Behind the starboard wing of a 33 g model airplane, a motor shaft of 0.8 mm diameter sticks out 8 mm aft of the motor's face; a holder's rim around it reaches 1 mm aft of that face. The propeller on this shaft pushes the airplane, turning clockwise as seen from the nose. It should give about 6.5 g of thrust at 7.7 m/s, from 0.5 mN m at 23,000 rpm, and must not slip at the 1.2 mN m of a stall. The shaft lies 57 mm from the centre plane, where the body is about 15 mm in half width. Blades will strike grass and fingers, and it should go on without glue or screws. 100,000 a year.

Polypropylene bends when a blade strikes something, and injection moulding gives blades and hub in one shot.

Two blades make a 46 mm disc, well clear of the body. Their pitch is about 34 mm over the outer half, so at 23,000 rpm they would advance 13 m/s without slip, enough above 7.7 m/s to push. At mid-span they are about 8 mm wide and 0.78 mm thick. A blade of 0.1 g pulls on its root with about 7 N, or some 2.6 MPa over 2.7 mm².

The hub is 3.2 mm across and 6 mm long. Its 5 mm deep bore has three flats round a 0.7 mm circle. The 0.8 mm shaft crushes them into the corners, which gives grip without stretching the thin hub. Thrust pushes the propeller onto the shaft. With 3 mm between motor and hub, the blades clear the holder's rim.

CAD program (CadQuery, mm):

```python
"""Starboard propeller. Turns clockwise as seen from the nose; +z points forward, to the motor.
The origin is the hub's middle, on the shaft's axis and 6 mm aft of the motor's face."""

import math
import cadquery as cq

PLATE = (0, 0.7, 0.95, 1, 1, 1, 1, 1, 1, 1, 0.95, 0.7, 0)
CREST = (0, 0.17, 0.48, 0.77, 0.96, 1, 0.92, 0.75, 0.53, 0.31, 0.14, 0.04, 0)
EDGE = 1.6  # the most that the plate takes of either side's height; this blade is thinner, so its section is all plate
SHAFT_L = 8
DRIVE_BLADE = [(0.9, -0.9, 0.8, 0.9, -0.8, 0.7, 0.7), (3, -1.4, 1.2, 1.4, -1.2, 0.65, 0.6), (7, -2.9, 1.85, 2.9, -1.85, 0.55, 0.45), (12, -3.8, 1.65, 3.8, -1.65, 0.45, 0.4),  # pitch 34
               (16, -3.8, 1.3, 3.8, -1.3, 0.4, 0.4), (20, -3.1, 0.85, 3.1, -0.85, 0.4, 0.35), (22.2, -1.9, 0.45, 1.9, -0.45, 0.4, 0.35), (23, -0.7, 0.15, 0.7, -0.15, 0.3, 0.3)]
DRIVE_HUB_D, DRIVE_HUB_L, DRIVE_GAP = 3.2, 6, 3  # gap: motor face to hub
CRUSH_BORE = 0.7  # the circle within three flats that grip a shaft or wire of 0.8


def faired(rows, step):
    """Rows at even steps, on curves that pass through the given rows and never overshoot them."""
    gaps = [math.hypot(b[0] - a[0], max(abs(v - u) for u, v in zip(a[1:5], b[1:5]))) for a, b in zip(rows, rows[1:])]
    rates = [[(v - u) / h for u, v in zip(a, b)] for a, b, h in zip(rows, rows[1:], gaps)]
    slopes = [rates[0], *([2 * p * q / (p + q) if p * q > 0 else 0 for p, q in zip(a, b)] for a, b in zip(rates, rates[1:])), rates[-1]]
    run, count, out = [sum(gaps[:k]) for k in range(len(rows))], round(sum(gaps) / step), []
    for i in range(count + 1):
        s = run[-1] * i / count
        k = max(j for j in range(len(gaps)) if run[j] <= s)
        t, h = (s - run[k]) / gaps[k], gaps[k]
        out.append(tuple((1 + 2 * t) * (1 - t) ** 2 * a + t * (1 - t) ** 2 * h * p + t * t * (3 - 2 * t) * b + t * t * (t - 1) * h * q
                         for a, b, p, q in zip(rows[k], rows[k + 1], slopes[k], slopes[k + 1])))
    return out


def profile(height, edge=EDGE):
    """Heights over the chord of one side of a section."""
    plate = math.copysign(min(abs(height), edge), height)
    return [plate * p + (height - plate) * c for p, c in zip(PLATE, CREST)]


def skin_line(row, height):
    """One side of a section, from the leading to the trailing edge."""
    x, y0, z0, y1, z1 = row[:5]
    along, over = [(1 - math.cos(math.pi * k / 12)) / 2 for k in range(13)], profile(height)
    points = [cq.Vector(x, y0 + (y1 - y0) * u, z0 + (z1 - z0) * u + h) for u, h in zip(along, over)]
    tangents = [cq.Vector(0, 0, 1.2 * over[1]), cq.Vector(0, 0, -1.2 * over[-2])]
    return cq.Edge.makeSpline(points, tangents, parameters=list(range(13)), scale=False)


def panel(rows, step):
    """A wing, fin or blade along X."""
    return cq.Solid.makeLoft([cq.Wire.assembleEdges([skin_line(r, r[5]), skin_line(r, -r[6])]) for r in faired(rows, step)])


def crush_bore(depth):
    """A three-sided hole with a lead-in, down from z = 0. The steel crushes its flats into the corners, and doesn't stretch the hub."""
    lead_in = cq.Solid.makeCone(0.2, CRUSH_BORE, 0.5, pnt=cq.Vector(0, 0, -0.5))
    return (
        cq.Workplane("XY")
        .polygon(3, CRUSH_BORE / math.cos(math.pi / 3))
        .extrude(-depth)
        .edges("|Z")
        .fillet(0.15)
        .union(cq.Workplane(obj=lead_in))
    )


blade = cq.Workplane(obj=panel(DRIVE_BLADE, 1))
propeller = (
    cq.Workplane("XY")
    .cylinder(DRIVE_HUB_L, DRIVE_HUB_D / 2)
    .faces("<Z")
    .edges()
    .fillet(1)
    .union(blade)
    .union(blade.rotate((0, 0, 0), (0, 0, 1), 180))
    .cut(crush_bore(SHAFT_L - DRIVE_GAP).translate((0, 0, DRIVE_HUB_L / 2)))
)

result = propeller
```
